An acoustic beacon rides upright behind the stern post of an underwater vehicle, and needs a seat between the two. We build 12 vehicles a year.

The post is the flat, 20 mm thick aft edge of a polypropylene side frame, with its corners rounded by 3 mm. It has two M6 threads, 16 deep, in the middle of its thickness and 115 apart. Take the lower thread at the post's face as the datum. The beacon is a plain cylinder, 84 mm across and 2.5 kg. Its axis is 32 mm inboard of the threads and 56.5 mm aft of the face. Two band clips, 12 mm wide, go round post and beacon together, 8 and 145 mm above the datum. The post is 69 mm deep, fore and aft, under the lower band and 49.5 mm under the upper.

The beacon must not rock or turn askew when the vehicle is handled on deck at up to 3 g. Sea water all round.

The bands pull the beacon into its seat, which must give it a hollow that fits. Their pull misses the post, though: it crosses the plane of the post's face 7 mm (lower band) and 4 mm (upper) inboard of it. So it tips the block inboard, and the screws must hold that. I mill a polypropylene block, 46 wide, 28 deep and 190 long, and hollow it to the beacon's 84 mm diameter. The length covers both bands, so neither can tip the beacon over an end.

The beacon's axis lies 32 mm inboard of the post's middle. The block therefore reaches 26 mm inboard of the post, far enough to lie under the point where the cylinder comes closest. There it is 56.5 - 42 = 14.5 thick.

Two M6 screws hold it to the post. Their heads sit in 11 mm counterbores on an 11.5 mm floor, well below the surface and clear of the beacon. At 3 g the beacon weighs 74 N, which is little for this block.

The screws bear more. The block tips over the edge of the post's flat, only 7 mm from them. With a pull of T in each band, the lower band turns it by 18.7 T and the upper by 12.8 T (N mm), which puts 31.5 T / 7 = 4.5 T on the two screws, 2.5 T of it on the upper one. A sideways 3 g adds at most 74 x 56.5 / 7 = 600 N.

So tighten each clip to 200 N and no more. The upper screw then bears 500 N, and 1100 N at worst. M6 x 25 screws have 13.5 mm of thread in the post, which makes 1100 / (3.14 x 6 x 13.5) = 4.3 MPa in shear; polypropylene stands some 15 for a moment. The bands still press the beacon on its seat with 740 N, ten times its weight at 3 g. A worm-drive clip can pull over 1 kN, which would in time draw the threads out of the plastic and let the beacon lean. Find the torque that gives 200 N with a spring balance, and set the driver to it.

CAD program (CadQuery, mm):

```python
"""Beacon saddle."""

import math
import cadquery as cq

CLEAR = {2.5: 2.9, 3: 3.4, 4: 4.5, 5: 5.5, 6: 6.6, 8: 9, 10: 11, 20: 21}
LENGTH = 1067
WIDTH = 800
PLATE = 20
END = LENGTH / 2
OUTSIDE = WIDTH / 2
SADDLE_Z, SADDLE_L, SADDLE_FLOOR, SADDLE_BOLT_Z = 420, 190, 11.5, (440, 555)
BEACON_X = 590
BEACON_Y = 358
BEACON_D = 84


def saddle_bolts(side):
    return [(side * (OUTSIDE - PLATE / 2), z - SADDLE_Z) for z in SADDLE_BOLT_Z]


BEACON_SEAT = (BEACON_X, BEACON_Y, BEACON_D, 46, 28)


def instrument_saddle(x, y, d, width, height):
    """A block on the stern post, hollowed for a cylinder of diameter d at (x, y), measured aft and to starboard from the vehicle's middle.

    The block itself is drawn with x = 0 on the post's face, y = 0 on the vehicle's centreline (the threads are at 390)
    and z = 0 at its lower end, 20 below the lower thread.
    """
    side = math.copysign(1, y)
    seat = cq.Workplane("XY").center(x - END, y).circle(d / 2).extrude(SADDLE_L)
    return (
        cq.Workplane("XY")
        .center(height / 2, side * (OUTSIDE - width / 2))
        .rect(height, width)
        .extrude(SADDLE_L)
        .cut(seat)
        .copyWorkplane(cq.Workplane("YZ", origin=(height, 0, 0)))
        .pushPoints(saddle_bolts(side))
        .cboreHole(CLEAR[6], 11, height - SADDLE_FLOOR)
    )


result = instrument_saddle(*BEACON_SEAT)
```
